- Carries a prosthetic hand's thumb and lets the wearer swing it by hand between two positions, 68° apart.
- Datum: swing axis; y outward to the thumb, z from the wrist plug's end.
- Swing shaft: 4 mm, between faces at z = 25.5 and 46.5.
- Thumb pivot: 3 mm pin along x at y = 9.5, z = 41; the thumb's ears are 11.3 mm apart.
- Thumb drive: a nut with a barrel 6.4 mm long and 3 mm trunnions pushes on the bracket. The trunnions slide 11.5 to 13.3 mm from the pivot, on a line 30.5° below horizontal.
- Tip link: 3 mm thick, on a 2 mm pin at y = 14, z = 37.7.
- Fixed stop pin: 3 mm, at (7.9, 6) with the thumb opposed, up to z = 31.5. The opposed stop must be adjustable.
- Detent: 4 mm ball, 4 mm spring (35 N), track 6.8 mm from the axis. A plug, 4.54 mm across and 3.9 mm long, is pressed in flush with the bracket's top; it backs the spring at z = 42.5 and carries the magnet for a Hall sensor above.
- A push on the thumb gives 3.5 N m about its pivot.
- 600 a year.

Six functions meet within 21 mm of height, and their bores must agree, so I mill the bracket from one block of 7075-T6. It is 20.8 mm tall, with 0.1 mm of play at each face, and 11 mm wide between the thumb's ears.

A 6.6 mm slot splits it into two 2.2 mm cheeks, which leaves room for the nut's barrel and the link. Each cheek ends in a fork with a 3.1 mm slot for a trunnion. At full reach a prong takes 3500 / 13.3 / 2 = 132 N, 3.8 mm from its root. Even at its 2.45 mm end thickness that is about 230 MPa, under half the yield of 7075-T6.

Behind the shaft a small boss holds ball and spring. The bore is 4.2 mm, with a 3.8 mm lip at the bottom that keeps the ball captive. Above z = 42.5 it is drawn 4.5 mm wide for the plug, and that is too tight: 0.04 mm of interference puts about 520 MPa of hoop stress into the boss's 1.15 mm wall, and 7075-T6 yields at about 500. This bore must be reamed to 4.52 mm instead, which halves the stress to 260 MPa and still holds the plug with over 400 N against the spring's 35 N. An M3 screw through the body meets the stop pin in the opposed position and sets it. A rounded heel meets the same pin after the 68° swing.

The model, in CadQuery:

```python
"""Thumb bracket. It swings on the shaft and carries the thumb's pivot, the link's pin and the fork for the nut"""

import math
import cadquery as cq

RUNNING = 0.05
LEAD_IN = 0.3
PIN_D = 2
AXLE_D = 3
SWING_SHAFT_D = 4
SWING_RANGE = (-13.5, 54.5)  # from the tripod grip, between index and middle finger, to the key grip
THUMB_PIVOT, THUMB_LEAN, THUMB_RANGE = (9.5, 41), 22.5, (-38, 22)
BRACKET_W, BRACKET_GAP, BRACKET_Z, BRACKET_ROOT = 11, 6.6, (25.6, 46.4), 4.5
BRACKET_REACH, BRACKET_PRONG, THUMB_LINK_ROOT = 15.6, 4, (5.4, -1.3)
DETENT_R, DETENT_ANGLE, DETENT_BOSS_R, DETENT_BALL_D, DETENT_LIP, DETENT_HOLE_TOP = 6.8, 184, 3.4, 4, (3.8, 0.35), 42.5  # the lip keeps the ball in
STOP_PIN_D = 3
STOP_PIN_Y = 6
STOP_SCREW_D = 3
STOP_SCREW = (5.4, 28.4, 6.4)
HEEL = (8, 2)  # it meets the stop pin in the key grip: how far from the swing axis, and its radius
DETENT_HOLE_D = DETENT_BALL_D + 0.2
PLUG_D = DETENT_BALL_D + 0.5
THUMB_DRIVE_Y = 11.5
TRUNNION_D = 3


def sin(a):
    return math.sin(math.radians(a))


def cos(a):
    return math.cos(math.radians(a))


def turned(point, angle, about=(0, 0)):
    """A point of a plane, turned anticlockwise."""
    u, v = point[0] - about[0], point[1] - about[1]
    return about[0] + u * cos(angle) - v * sin(angle), about[1] + u * sin(angle) + v * cos(angle)


def outline(workplane, *corners):
    """A closed wire through corners (u, v) or (u, v, fillet radius); the first corner is sharp."""
    points = [cq.Vector(*c[:2]) for c in corners]
    workplane = workplane.moveTo(*corners[0][:2])
    for k in range(1, len(corners)):
        p = points[k]
        a, b = (points[k - 1] - p).normalized(), (points[(k + 1) % len(points)] - p).normalized()
        r = corners[k][2] if len(corners[k]) > 2 else 0
        if r:
            reach = r / math.tan(a.getAngle(b) / 2)
            start, end = p + a * reach, p + b * reach
            workplane = workplane.lineTo(start.x, start.y).tangentArcPoint((end.x, end.y), relative=False)
        else:
            workplane = workplane.lineTo(p.x, p.y)
    return workplane.close()


def belt(a, b):
    """The ends of the straight from circle a to circle b (u, v, radius) of a belt that runs anticlockwise."""
    (u, v, r), (p, q, s) = a, b
    way = math.degrees(math.atan2(q - v, p - u) - math.asin((s - r) / math.hypot(p - u, q - v)))
    return (u + r * sin(way), v - r * cos(way)), (p + s * sin(way), q - s * cos(way))


def heading(a, b):
    return math.degrees(math.atan2(b[1] - a[1], b[0] - a[0]))


def on_bracket(point):
    """A point (y, z) of the thumb's frame in the bracket's."""
    y, z = turned(point, -THUMB_LEAN)
    return THUMB_PIVOT[0] + y, THUMB_PIVOT[1] + z


DETENT_AT, STOP_AT = turned((0, DETENT_R), DETENT_ANGLE), (STOP_SCREW[2] + STOP_PIN_D / 2, STOP_PIN_Y)
STOP_R = math.hypot(*STOP_AT)
HEEL_ANGLE = math.degrees(math.acos((HEEL[0] ** 2 + STOP_R**2 - (HEEL[1] + STOP_PIN_D / 2) ** 2) / (2 * HEEL[0] * STOP_R)))  # from the pin that it touches
HEEL_AT = turned((HEEL[0], 0), heading((0, 0), STOP_AT) + SWING_RANGE[0] - SWING_RANGE[1] - HEEL_ANGLE)
FORK_ANGLE = -sum(THUMB_RANGE) / 2  # the fork stands square to the thumb in the middle of its travel


def on_fork(out, up):
    """A point along and across the bracket's fork."""
    return on_bracket(turned((out, up), -FORK_ANGLE))


def bracket_side_view():
    (z0, z1), slot = BRACKET_Z, TRUNNION_D / 2 + RUNNING
    return outline(
        cq.Workplane("YZ"),
        (-12, z0),
        (10, z0, 3),
        (*on_fork(BRACKET_REACH, -BRACKET_PRONG), 1),
        on_fork(BRACKET_REACH, -slot),
        (*on_fork(THUMB_DRIVE_Y - 2, -slot), slot - 0.01),
        (*on_fork(THUMB_DRIVE_Y - 2, slot), slot - 0.01),
        on_fork(BRACKET_REACH, slot),
        (*on_fork(BRACKET_REACH, BRACKET_PRONG), 2),
        (THUMB_PIVOT[0] + 2, z1, 4),
        (-12, z1),
    )


(z0, z1), half = BRACKET_Z, BRACKET_W / 2

# The plan: two arms, wrapped round the hub, the detent's boss and the heel
hub, boss, heel = (0, 0, half), (*DETENT_AT, DETENT_BOSS_R), (*HEEL_AT, HEEL[1])
hub_end, boss_start = belt(hub, boss)
boss_end, heel_start = belt(boss, heel)
heel_end, hub_start = belt(heel, hub)
slope = (hub_start[1] - heel_end[1]) / (hub_start[0] - heel_end[0])
corner = (half, heel_end[1] + (half - heel_end[0]) * slope)

bracket = (
    cq.Workplane("XY", origin=(0, 0, z0))
    .moveTo(-half, 30)
    .lineTo(-half, 0)
    .tangentArcPoint(hub_end, relative=False)
    .lineTo(*boss_start)
    .tangentArcPoint(boss_end, relative=False)
    .lineTo(*heel_start)
    .tangentArcPoint(heel_end, relative=False)
    .lineTo(*corner)
    .lineTo(half, 30)
    .close()
    .extrude(z1 - z0)
    .edges("|Z")
    .edges(cq.selectors.NearestToPointSelector((*corner, (z0 + z1) / 2)))
    .fillet(8)
)

gap = outline(
    cq.Workplane("XY", origin=(0, 0, z0)),
    (-BRACKET_GAP / 2, 31),
    (-BRACKET_GAP / 2, BRACKET_ROOT, 3.05),
    (BRACKET_GAP / 2, BRACKET_ROOT, 3.05),
    (BRACKET_GAP / 2, 31),
).extrude(z1 - z0)
bracket = bracket.cut(gap).intersect(bracket_side_view().extrude(10, both=True))

# The swing shaft's bore, with its lead-in below
shaft_d = SWING_SHAFT_D + RUNNING
bracket = bracket.faces("<Z").workplane(origin=(0, 0, z0)).cskHole(shaft_d, shaft_d + 2 * LEAD_IN, 90)

# The detent's hole, with the lip below and the plug's seat above
bracket = (
    bracket.faces(">Z")
    .workplane(origin=(0, 0, z1))
    .pushPoints([DETENT_AT])
    .cboreHole(DETENT_LIP[0], DETENT_HOLE_D, z1 - z0 - DETENT_LIP[1])
    .pushPoints([DETENT_AT])
    .hole(PLUG_D, z1 - DETENT_HOLE_TOP)
)

# The holes across
side = cq.Workplane("YZ")
bracket = (
    bracket.cut(side.pushPoints([THUMB_PIVOT]).circle((AXLE_D + RUNNING) / 2).extrude(10, both=True))
    .cut(side.pushPoints([on_bracket(THUMB_LINK_ROOT)]).circle(PIN_D / 2).extrude(10, both=True))
    .cut(cq.Workplane("YZ").pushPoints([STOP_SCREW[:2]]).circle(STOP_SCREW_D / 2).extrude(10, combine=False))
    .cut(cq.Workplane("YZ").pushPoints([STOP_SCREW[:2]]).circle((STOP_SCREW_D + 0.2) / 2).extrude(-10, combine=False))
)

result = bracket
```
